A recording chamber has to sit in the middle of a fixed microscope platform and come out without tools. This part carries it.

Everything is centred on the optical axis. The platform has a round seat 108 mm across and 6 mm deep, open below to 88 mm. Its ledge has three 3.4 mm holes at 49 mm radius, at 30, 150 and 270 degrees, for M3 screws from below that reach 3 mm past the ledge.

The chamber is 72 x 44 mm with 3 mm corners. It has magnets 3 mm across in its underside at x ±32, y ±18, and must not slide. Its coverslip, 22 mm square, hangs under the middle and needs light from below. Electrode holders with magnets stand beside the chamber. Saline gets spilt here. 60 a year.

Magnets and saline together choose the material: 430 is a stainless steel that magnets hold, though spills should be wiped off. Aluminium would need steel pads let in.

The disc is milled, 107.7 mm across and 6 mm thick, so it lies level with the platform. A recess 72.4 x 44.4 mm and 1 mm deep locates the chamber sideways, and a lift of 1.2 mm frees it together with its coverslip. Inside it a window of 58 x 38 mm lets light through and clears the coverslip. It leaves ledges 7.2 mm wide at the short ends, under all four magnets.

Three M3 threads from below are 3.6 mm deep and stop short of the top, so the surface stays whole for the electrode holders and no saline runs straight down the screws. It could still creep through the 0.15 mm gap round the rim to the ledge and the screws, so the rim gets a smear of silicone sealant when the disc is fitted.

CAD program (OpenSCAD, mm):

```openscad
// Stage insert.

$fn = 192;

OPENING = 108;
LEDGE = 10;
INSERT_T = 6;
INSERT_THREAD = 3.6;
INSERT_SCREWS = [for (a = [30, 150, 270]) (OPENING - LEDGE) / 2 * [cos(a), sin(a)]];  // from below
CHAMBER_W = 72;
CHAMBER_D = 44;
CHAMBER_SUNK = 1;
PITCH = 0.5;  // M3
eps = 0.01;

// A block centred on the z axis, its upright edges rounded.
module block(w, d, h, radius) {
    linear_extrude(h)
        offset(r = radius)
            square([w - 2 * radius, d - 2 * radius], center = true);
}

// A blind thread from below, drilled two pitches deeper.
module tap(d, depth) {
    translate([0, 0, -eps]) {
        cylinder(d = d, h = depth + eps);
        cylinder(d = d - PITCH, h = depth + 2 * PITCH + eps);
    }
}

difference() {
    cylinder(d = OPENING - 0.3, h = INSERT_T);

    translate([0, 0, INSERT_T - CHAMBER_SUNK])
        block(CHAMBER_W + 0.4, CHAMBER_D + 0.4, CHAMBER_SUNK + eps, 3.2);

    translate([0, 0, -eps])
        block(CHAMBER_W - 14, CHAMBER_D - 6, INSERT_T + 2 * eps, 5.5);

    for (p = INSERT_SCREWS)
        translate(p)
            tap(3, INSERT_THREAD);
}
```
